For the drone's removable right tailplane I need the fixed half of the joint, which is glued into the side of the foam tail cone.

Measure x outward from the centreline, y aft from the spinner's tip, z from the tailplane's chord plane. The joint plane is x 45, and the cone can make room inward to x 30. The profile matches the tailplane's root: y 1003 to 1182, 19 thick.

A carbon joiner of 5.9 mm is bonded through at y 1096, z 0. Two 3 mm pins on the tailplane slide in at y 1022, z 2 and y 1130, z 0. A contact block of 10 x 4 mm, 10 long, is glued in at y 1073, z 0. At y 1052, z 1.4 a steel hook, 2 thick and 6 deep, slides 2 mm vertically, button on top, with a 4 x 6.5 mm spring and a screwed keeper.

Air load is 12 N at y 1048. Make 1,000 a year.

The joiner takes the bending, so this rib mainly has to locate things and stop the tailplane twisting. If the front pin alone resists the twist, it sees 12 x (1096 - 1048) / (1096 - 1022) = 7.8 N. Glass-filled nylon, injection moulded, bears that easily and puts every seat in one piece.

It is a cup 12.5 mm wide, with its 1.6 mm web at the joint and a 1.2 mm rim. The last 7 mm at the trailing edge are solid.

The joiner's seat is 6.1 mm across and 12 mm long, for glue. The pins' holes are 3.3 mm, so they slide. Because the front one lies 2 mm off the chord, a tailplane can't go on upside down.

The slot for the hook opens away from the joint, so the mould needs no slide. Two bosses carry the keeper that closes it. A rectangular seat, 10.2 x 4.2 mm, holds the contact block.

CAD program (FreeCAD, mm):

```python
"""Right stub rib.

It lies on the side of negative x: the brief's outward x is -x here, and the joint's face is at x -45. y and z are the brief's.
"""

import math
import FreeCAD as App
import Part
from FreeCAD import Vector

FINE_DRAFT = 1
BOND = 0.2
SEAM = 0.3  # play of the tailplane's pins in their holes
RIB_W = 12.5  # the width of every rib, this one too
RIB_WEB, RIB_RIM = 1.6, 1.2
TRAILING = 3  # thickness of the trailing edges
SLIDE = 0.1
TAIL_X = 45
TAIL_FOIL = [(100, 0), (85, 33), (70, 60), (55, 83), (42, 96), (30, 100), (20, 96), (10, 78), (4, 54), (1, 28)]  # per cent of the chord and of the thickness
TAIL_ROOT = (1003, 1182, 19)
JOINER_Y = 1096
JOINER_D = 6
TAIL_RODS = [(1022, 2), (1130, 0)]
TAIL_ROD_D = 3
TAIL_LATCH, TAIL_PLUG_Y = (1052, 1.4), 1073  # the latch's y and z

HOOK_T = 2
HOOK_W = 6
HOOK_NOSE = 3
HOOK_BUTTON = 15
HOOK_TRAVEL = 2
KEEPER_X = RIB_WEB + HOOK_W + 0.3  # from the joint's face
KEEPER_SCREWS = [(-4.4, 1), (4.4, 1)]
HOOK_SPRING_D, HOOK_SPRING_FITTED = 4, 6.5  # 4.6 N on the button at rest, 8 N as the barb lets go
BOSS_D = 4.6
PILOT_D = 1.75
SMALL_PLUG = (10, 4)
SMALL_PLUG_L = 10


def tan(degrees):
    return math.tan(math.radians(degrees))


def centred(size, y, z):
    return y - size[0] / 2, y + size[0] / 2, z - size[1] / 2, z + size[1] / 2


def latch_rect(y0, y1, z0, z1):
    """A rectangle placed from the latch."""
    y, z = TAIL_LATCH
    return y + y0, y + y1, z + z0, z + z1


def outline(x, y0, y1, z0, z1, r=0):
    """A rectangle across x, with rounded corners if r is given."""
    if not r:
        return Part.makePolygon([Vector(x, y0, z0), Vector(x, y1, z0), Vector(x, y1, z1), Vector(x, y0, z1), Vector(x, y0, z0)])
    arcs = []
    for y, z, start in [(y1 - r, z1 - r, 0), (y0 + r, z1 - r, 90), (y0 + r, z0 + r, 180), (y1 - r, z0 + r, 270)]:
        angles = [math.radians(start + turn) for turn in (0, 45, 90)]
        arcs.append([Vector(x, y + r * math.cos(a), z + r * math.sin(a)) for a in angles])
    edges = []
    for arc, following in zip(arcs, arcs[1:] + arcs[:1]):
        edges += [Part.Arc(*arc).toShape(), Part.makeLine(arc[2], following[0])]
    return Part.Wire(edges)


def wedge(rect, wide, narrow, draft=FINE_DRAFT, true=None, r=0):
    """A rectangle drawn out with draft from one depth behind the joint's face to another. It has its size at the narrow end, or at "true"."""
    y0, y1, z0, z1 = rect
    true = narrow if true is None else true
    wires = []
    for level in (wide, narrow):
        by = (level - true) * math.copysign(tan(draft), narrow - wide)
        wires.append(outline(level - TAIL_X, y0 + by, y1 - by, z0 + by, z1 - by, r - by if r else 0))
    return Part.makeLoft(wires, True, True)


def pin(d, wide, narrow, at, draft=FINE_DRAFT, true=None):
    """A round wedge."""
    true = narrow if true is None else true
    sense = math.copysign(1, narrow - wide)
    radii = [d / 2 + (true - level) * sense * tan(draft) for level in (wide, narrow)]
    return Part.makeCone(radii[0], radii[1], abs(narrow - wide), Vector(wide - TAIL_X, *at), Vector(sense, 0, 0))


def foil(x, points, stations, wall=0):
    """A section across x through points from the trailing edge over the nose, less a wall."""
    points = [Vector(x, *p) for p in points]
    last = len(points) - 1
    moved = []
    for k, p in enumerate(points):
        if 0 < k < last:
            along = (points[k + 1] - p).normalize() + (p - points[k - 1]).normalize()
        else:
            along = Vector(0, 1 if k else -1, 0)
        moved.append(p + Vector(1, 0, 0).cross(along).normalize() * wall)
    back = Vector(0, -wall, 0)
    moved[0] = moved[0] + back
    moved[-1] = moved[-1] + back
    curve = Part.BSplineCurve()
    curve.interpolate(Points=moved, Parameters=stations)
    return Part.Wire([curve.toShape(), Part.makeLine(moved[-1], moved[0])])


def stations(shape):
    along = [0.0]
    for p, q in zip(shape, shape[1:]):
        along.append(along[-1] + math.dist(p, q) ** 0.5)
    return along


def tail_section(x, wall=0):
    le, te, thick = TAIL_ROOT
    half = [(le + (te - le) * a / 100, (thick * h / 100 + TRAILING * max(a - 30, 0) / 70 * (1 - h / 100)) / 2) for a, h in TAIL_FOIL]
    shape = [(a, h / 20) for a, h in TAIL_FOIL] + [(0, 0)] + [(a, -h / 20) for a, h in TAIL_FOIL[::-1]]
    return foil(x, half + [(le, 0)] + [(y, -z) for y, z in half[::-1]], stations(shape), wall)


def band(wide, narrow, wall=0, draft=FINE_DRAFT):
    """The root section less a wall, drawn out along x with draft."""
    sections = [tail_section(wide - TAIL_X, wall), tail_section(narrow - TAIL_X, wall + abs(narrow - wide) * tan(draft))]
    return Part.makeLoft(sections, True, True)


def make_right_stub_rib():
    """A cup whose web lies at the joint. It houses the latch."""
    end, mouth = TAIL_ROOT[1] - 7, RIB_W + 1
    skin = band(RIB_W, 0)
    hollow = band(mouth, RIB_WEB, RIB_RIM - tan(FINE_DRAFT)).common(wedge((end - 300, end, -20, 50), mouth + 1, RIB_WEB - 1))
    bosses, holes, root = [], [], RIB_WEB - 0.2

    # the seats of the joiner and the pins
    collars = [((JOINER_Y, 0), JOINER_D - SLIDE + BOND, RIB_W - 0.5)]
    collars += [(at, TAIL_ROD_D + SEAM, 6) for at in TAIL_RODS]
    for at, bore, length in collars:
        bosses.append(pin(bore + 2 * RIB_RIM + 0.2, root, length, at))
        holes.append(pin(bore, length + 1, -1, at, 0.5, true=0))

    # the connector
    bosses.append(wedge(centred([size + 2 * RIB_RIM + 0.4 for size in SMALL_PLUG], TAIL_PLUG_Y, 0), root, SMALL_PLUG_L - 2, r=1.5))
    holes.append(wedge(centred([size + BOND for size in SMALL_PLUG], TAIL_PLUG_Y, 0), RIB_W, -1, 0.6, true=0))

    # the latch
    way_y, foot = HOOK_T / 2 + 0.15, -HOOK_NOSE - HOOK_SPRING_FITTED
    bosses.append(wedge(latch_rect(-HOOK_SPRING_D / 2 - 1.4, HOOK_SPRING_D / 2 + 1.4, foot - 1.6, HOOK_BUTTON), root, KEEPER_X, 0.6))
    for y, z in KEEPER_SCREWS:
        at = (TAIL_LATCH[0] + y, TAIL_LATCH[1] + z)
        bosses.append(pin(BOSS_D, root, KEEPER_X, at))
        holes.append(Part.makeCylinder(PILOT_D / 2, KEEPER_X + 1 - RIB_WEB - 0.2, Vector(RIB_WEB + 0.2 - TAIL_X, *at), Vector(1, 0, 0)))
    holes.append(wedge(latch_rect(-way_y, way_y, -HOOK_NOSE, HOOK_BUTTON + 1), RIB_W + 1, RIB_WEB, 0.6))  # the hook's way
    holes.append(wedge(latch_rect(-HOOK_SPRING_D / 2 - 0.2, HOOK_SPRING_D / 2 + 0.2, foot, 0.5 - HOOK_NOSE), KEEPER_X + 1, RIB_WEB, 0.6))  # the spring's pocket
    holes.append(wedge(latch_rect(-way_y + 0.02, way_y - 0.02, -HOOK_NOSE - HOOK_TRAVEL, 0), RIB_WEB + 1, -1, 0))

    rib = skin.cut(hollow.cut(bosses))
    for hole in holes:
        rib = rib.cut(hole)
    return rib.removeSplitter()


result = make_right_stub_rib()
Part.show(result)
```
